Each of the rover's two suspension arms has a pair of upright levers, and we need the piece that ties their ends together. Volume: 1,000 a year. The levers are 3 mm plates with 3.2 mm holes, and their inner faces must stay 18.8 mm apart.

Through the outer lever comes a spring post with an M3 stud, 5 mm of which reaches past the plate. The springs pull on it sideways with 18 N net, 4.2 mm out from the plate's outer face. Behind the inner lever there is room for a low screw head.

Between the levers stand two fixed brackets, also 3 mm plates, from 0.7 to 3.7 and from 15.1 to 18.1 mm off the outer lever. Your piece swings through arc slots in them, and their ends stop it. We cut the slots 0.8 mm wider than your diameter, but no wider than 7 mm.

A plain round bar does three jobs here: it sets the levers' distance, carries the post's thread and lands on the brackets' stops. I turn it in brass, which taps cleanly.

The length is 18.8 mm, faced at both ends so that the levers stand parallel. The diameter is 6 mm. The slots then come to 6.8 mm, inside the limit, and 1.5 mm of wall remains round an M3 thread.

A 2.5 mm hole runs right through, tapped M3 for 7 mm from each end. The post's stud and an M3 x 8 screw through the inner lever both bite 5 mm and stop short of the thread's end.

If the outer end hung free, the springs would bend the piece at the inner lever with 18 x (18.8 + 3 + 4.2) = 468 N mm. On the tapped section's 19.9 mm³ that is 23.5 MPa, so it is strong enough even without the outer lever's help. The edges are broken by 0.2 mm to enter the slots cleanly.

CAD program (build123d, mm):

```python
"""Lever spacer."""

from build123d import *

M3 = 3
M3_CORE = 2.5
GEARBOX_T = 18.8
SPACER_D, SPACER_THREAD = 6, 7  # tapped M3 from both ends
EDGE_BREAK = 0.2
ON_BASE = (Align.CENTER, Align.CENTER, Align.MIN)

with BuildPart() as spacer:
    Cylinder(SPACER_D / 2, GEARBOX_T, align=ON_BASE)
    chamfer(spacer.edges().filter_by(GeomType.CIRCLE), EDGE_BREAK)
    Hole(M3_CORE / 2)
    with Locations((0, 0, SPACER_THREAD), (0, 0, GEARBOX_T)):
        Hole(M3 / 2, SPACER_THREAD)

result = spacer.part
```
